- Carries a rubber tyre on a motor shaft, in a desk robot that weighs about 4 g.
- All positions are along the shaft from the tyre's middle plane. The steel shaft is 0.70 mm across and ends 1.05 mm outboard; the motor's face is 1.1 mm inboard and must not be rubbed.
- The tyre is an O-ring of 2.57 mm bore and 1.78 mm cord. The robot's other wheels carry the same ring on a 3.0 mm seat, and all must run at one diameter.
- Torque reaches 0.05 mN·m either way. A thumb on the robot can put 10 N across the wheel.
- It must stay fixed on the shaft for years indoors.
- 200 a year, with no tooling budget.

The tyre has to stay put and match the others, so the hub is a small grooved pulley with a flat 3.0 mm seat at the bottom of the groove. The outer lip is 4.0 mm across and the inner one 3.6 mm, so the ring stretches on over the lower lip.

I print it in PLA on its flat outer face, which needs no tooling. A printed hole this small isn't true enough for a press fit, so it is drilled and reamed to 0.69 mm from the inner side, with a 0.15 mm lead-in for the 0.70 mm shaft.

PLA creeps, and a hundredth of interference would fade. A well 1.0 mm wide and 0.4 mm deep round the shaft's end therefore takes a drop of cyanoacrylate. The outer face is flush with the shaft's end, and the inner face stops 0.25 mm short of the motor.

The part in CadQuery (millimetres):

```python
"""Hub."""

import cadquery as cq

TYRE_D = 6.4  # AS568-005 O-ring, stretched on its seat; its tread is lightly flattened for grip before it is fitted
TYRE_CORD = 1.75
SEAT_D = 3.0
CORD_R = (TYRE_D + SEAT_D) / 4
HUB_FACE_D, HUB_OUT = 4.0, 1.05
HUB_LIP_D, HUB_IN = 3.6, 0.85
HUB_HOLE = 0.69
HUB_WELL_D, HUB_WELL_DEPTH = 1.0, 0.4  # takes a drop of cyanoacrylate, which locks the hub once the plastic has crept
HUB_LEAD_IN = 0.15

profile = (
    cq.Sketch()
    .polygon([
        (HUB_HOLE / 2, HUB_OUT), (HUB_HOLE / 2, HUB_LEAD_IN - HUB_IN), (HUB_HOLE / 2 + HUB_LEAD_IN, -HUB_IN), (HUB_LIP_D / 2, -HUB_IN),
        (HUB_LIP_D / 2, 0), (HUB_FACE_D / 2, 0), (HUB_FACE_D / 2, HUB_OUT), (HUB_HOLE / 2, HUB_OUT),
    ])
    # groove for the tyre, with a flat seat of the same diameter as the other wheels'
    .push([(CORD_R, 0)])
    .circle(TYRE_CORD / 2, mode="s")
    .reset()
    .push([(SEAT_D / 2 - TYRE_CORD / 8, 0)])
    .rect(TYRE_CORD / 4, TYRE_CORD / 2)
    .reset()
    .clean()
)

hub = (
    cq.Workplane("XZ")
    .placeSketch(profile)
    .revolve(360, (0, 0, 0), (0, 1, 0))
    .faces(">Z")
    .workplane(origin=(0, 0, HUB_OUT))
    .hole(HUB_WELL_D, HUB_WELL_DEPTH)
)

result = hub
```
